This cover closes the rear of a servo motor over its encoder and carries the encoder socket. It must keep out water jets at up to 100 °C. Datum: joint face z = 0, motor axis; x right seen from behind, y up.

- Spigot 53.8 across, 3 long, with an O-ring for a 54 bore.
- Joint outline: 60 square, 10 × 10 corner channels, R5 roots, R2 edges.
- Screw heads 5.5 × 2.6 high at (16.5, 26.5) and every 90°.
- Two M2.5 × 12 screws at ±(−16.5, 26.5), into a 4 mm plate with 1.8 free beyond it for their tips.
- Inside: board 41 across to z 10.7, wires to z 16.1.
- Socket on y = 30.8, centre x 14.4, z 8.2, turned 15°, outer end rearward: plate 20.6 × 11.8, wires through 8 × 6.5, 0.85 behind its centre, a sealing tongue 0.56 wide and 0.53 deep round them. Four inserts, 2.6 across, on 16.4 × 7.7 reach 1.8 in.
- A 4 mm hex key passes at (±24.75, ±24.75).
- End within z = 33. 60,000 a year.

A closed shell with a slanted socket seat is moulded in PBT-GF30. The mould parts at the joint face, and one slide from above forms the pad and the wire well.

The square block is 7.2 mm high, so the 12 mm screws run right through the 4 mm plate. Behind it the cover narrows to a 46 mm drum, which clears the board and leaves the screw heads open to a driver. The drum's end is 1.8 mm thick and the cover stops at z = 18.5.

Four notches, 3.3 mm high and open to the corners, clear the screw heads in the joint. Two blind cores thin the lobes that hold no cover screw.

The pad stands on a tower and is 3.6 mm thick, enough for insert holes 2.6 mm deep. In holes 2.6 mm across, the same as the inserts, the knurls would find no plastic to grip. So the holes are 2.3 mm across, and the inserts, set hot, melt their way in and hold. The pad's underside at y = 27.2 just lets the hex key pass. A groove 0.8 mm wide and 0.65 mm deep surrounds the well; with the tongue in it, about 0.12 mm all round is left for sealing epoxy.

The model, in CadQuery:

```python
"""Encoder cover."""

from math import cos, radians, sin, tan
import cadquery as cq

SIZE = 60
HALF = SIZE / 2
LEDGE = 20  # axis to the walls of the four corner channels
CHANNEL_R, EDGE_R = 5, 2
COVER_AT = 77
REAR_AT = 95.5
COVER_L = REAR_AT - COVER_AT
STATOR_D = 54
SPIGOT_L = 3
WHEEL_A, WHEEL_B = 16.5, 26.5
TIE_HOLES = [(WHEEL_A, WHEEL_B), (-WHEEL_B, WHEEL_A), (-WHEEL_A, -WHEEL_B), (WHEEL_B, -WHEEL_A)]
COVER_HOLES, COVER_CORES = ([(-x, y) for x, y in TIE_HOLES[k::2]] for k in (0, 1))
COVER_CLEAR = 2.9
BLOCK_H, DRUM_D, DRUM_R, COVER_WALL, COVER_DRAFT = 7.2, 46, 1.5, 1.8, 1
NOTCH_R, NOTCH_H = 3.1, 3.3
TOWER_X, TOWER_END, WEB_R, WEB_AT = 8, 14.6, 4, 4.8  # the well's housing under the pad
SIGNAL_X, SIGNAL_AT, SIGNAL_TURN = -14.4, 85.2, -15
PAD_L, PAD_W, PAD_R, PAD_LOW, PAD_TOP, PLATE_T = 20.6, 11.8, 2.1, 27.2, 30.8, 1.2
INSERT_PITCH = (16.4, 7.7)
INSERT_HOLE = 2.3  # 0.3 less than the inserts, which are set hot and melt their way in
INSERT_L = 3
WELL_L, WELL_FRONT, WELL_REAR = 8, 2.4, 4.1
GLUE_LAND = 0.5
GLUE_W = 0.8
GLUE_DEPTH = 0.65


def lean(depth, angle):
    """What a draft angle takes off a side over that depth."""
    return depth * tan(radians(angle))


def section(z=0, inset=0):
    """The square with its four corner channels."""
    h, l = HALF - inset, LEDGE - inset
    points = [(h, -l), (h, l), (l, l), (l, h), (-l, h), (-l, l),
              (-h, l), (-h, -l), (-l, -l), (-l, -h), (l, -h), (l, -l)]
    return (
        cq.Sketch()
        .polygon(points + points[:1])
        .vertices(">X or <X or >Y or <Y")
        .fillet(EDGE_R - inset)
        .reset()
        .vertices(cq.selectors.BoxSelector((-l - 1, -l - 1, -1), (l + 1, l + 1, 1)))
        .fillet(CHANNEL_R + inset)
        .reset()
        .moved(cq.Location((0, 0, z)))
    )


def tile(length, width, radius, z=0, inset=0, at=(0, 0)):
    """A rounded rectangle at height z, less its draft."""
    return (
        cq.Sketch()
        .rect(length - 2 * inset, width - 2 * inset)
        .vertices()
        .fillet(radius - inset)
        .reset()
        .moved(cq.Location((*at, z)))
    )


PAD = cq.Plane(
    origin=(-SIGNAL_X, 0, SIGNAL_AT - COVER_AT),
    xDir=(-cos(radians(SIGNAL_TURN)), 0, sin(radians(SIGNAL_TURN))),
    normal=(0, 1, 0),
)


def cover_room():
    mouth, drum, step, end = STATOR_D / 2, DRUM_D / 2 - COVER_WALL, BLOCK_H - COVER_WALL, COVER_L - COVER_WALL
    room = (
        cq.Workplane("XZ")
        .polyline([(0, 0), (mouth + 0.3, 0), (mouth, 0.5), (mouth, SPIGOT_L), (mouth - 0.1, step - 0.8), (mouth - 0.9, step),
                   (drum + 0.7, step), (drum + 0.2, step + 0.5), (drum, end - 0.6), (drum - 0.6, end), (0, end)])
        .close()
        .revolve(360, (0, 0), (0, 1))
    )
    # opens the step into the well
    opening = (
        cq.Workplane()
        .box(WELL_L - 1.6, SIZE, SIGNAL_AT - COVER_AT, centered=(True, False, False))
        .translate((-SIGNAL_X - 0.4, 0, 0))
        .intersect(cq.Workplane().circle(mouth - 0.9).extrude(SIGNAL_AT - COVER_AT))
    )
    return room.union(opening)


def well_outline(z, inset=0):
    return tile(WELL_L, WELL_FRONT + WELL_REAR, 1.2, z, inset, (0, (WELL_REAR - WELL_FRONT) / 2))


def glue_band():
    """The groove round the well."""
    outer = cq.Workplane(PAD).placeSketch(well_outline(PAD_TOP, -GLUE_LAND - GLUE_W)).extrude(-GLUE_DEPTH)
    inner = cq.Workplane(PAD).placeSketch(well_outline(PAD_TOP, -GLUE_LAND)).extrude(-GLUE_DEPTH)
    return outer.cut(inner)


def cover_well():
    return cq.Workplane(PAD).placeSketch(well_outline(8, 0.25), well_outline(PAD_TOP)).loft(ruled=True)


def notch(x, y):
    """The relief over a tie screw's head, open toward its corner."""
    return (
        cq.Workplane()
        .box(NOTCH_R + 5, NOTCH_R + 5, NOTCH_H, centered=False)
        .edges("|Z and <X and <Y")
        .fillet(NOTCH_R)
        .translate((x - NOTCH_R, y - NOTCH_R, 0))
    )


def tower(z, inset):
    x0, x1 = TOWER_X + inset, LEDGE - 0.15 - inset
    y0, y1 = 8, PAD_LOW + 0.3
    return cq.Sketch().rect(x1 - x0, y1 - y0).moved(cq.Location(((x0 + x1) / 2, (y0 + y1) / 2, z)))


def cones(points, bottom, top, height):
    """Drafted cores standing on z = 0."""
    cone = cq.Solid.makeCone(bottom, top, height)
    return cq.Workplane().pushPoints(points).eachpoint(lambda loc: cone.moved(loc))


def make_encoder_cover():
    drum = DRUM_D / 2
    cover = (
        cq.Workplane()
        .placeSketch(section(), section(BLOCK_H, lean(BLOCK_H, COVER_DRAFT)))
        .loft(ruled=True)
        .faces(">Z")
        .edges()
        .fillet(0.5)
    )
    drum_body = cq.Solid.makeCone(
        drum + lean(COVER_L - BLOCK_H, COVER_DRAFT), drum, COVER_L - BLOCK_H, cq.Vector(0, 0, BLOCK_H)
    )
    cover = cover.union(cq.Workplane(obj=drum_body)).faces(">Z").edges().fillet(DRUM_R)
    for angle in (0, 90, 180, 270):
        cover = cover.cut(notch(WHEEL_A, WHEEL_B).rotate((0, 0, 0), (0, 0, 1), angle))

    # pad of the encoder socket, on a tower, with a blend under its overhang
    housing = cq.Workplane().placeSketch(tower(BLOCK_H - 1, 0), tower(TOWER_END, 0.15)).loft(ruled=True)
    pad = (
        cq.Workplane(PAD)
        .placeSketch(tile(PAD_L, PAD_W, PAD_R, PAD_LOW, -0.07), tile(PAD_L, PAD_W, PAD_R, PAD_TOP))
        .loft(ruled=True)
    )
    web = (
        cq.Workplane("XY", origin=(0, 0, WEB_AT))
        .moveTo(LEDGE - 1, PAD_LOW - WEB_R)
        .rect(WEB_R + 0.8, WEB_R + 0.2, centered=False)
        .extrude(TOWER_END - WEB_AT - 0.3)
        .moveTo(LEDGE - 0.35 + WEB_R, PAD_LOW - WEB_R + 0.05)
        .circle(WEB_R)
        .cutThruAll()
    )
    cover = cover.union(housing).union(pad).union(web)
    cover = cover.cut(cq.Workplane().moveTo(WHEEL_A, WHEEL_B).circle(NOTCH_R - 0.1).extrude(NOTCH_H - 0.05))

    cover = cover.cut(cover_room()).cut(cover_well()).cut(glue_band())
    cover = cover.cut(cones(COVER_HOLES, COVER_CLEAR / 2, COVER_CLEAR / 2 + 0.08, BLOCK_H))
    cover = cover.cut(cones(COVER_CORES, 1.9, 1.8, BLOCK_H - COVER_WALL))
    inserts = (
        cq.Workplane(PAD)
        .workplane(offset=PAD_TOP)
        .rarray(*INSERT_PITCH, 2, 2)
        .circle(INSERT_HOLE / 2)
        .extrude(-(INSERT_L - PLATE_T + 0.8))
    )
    return cover.cut(inserts)


result = make_encoder_cover()
```
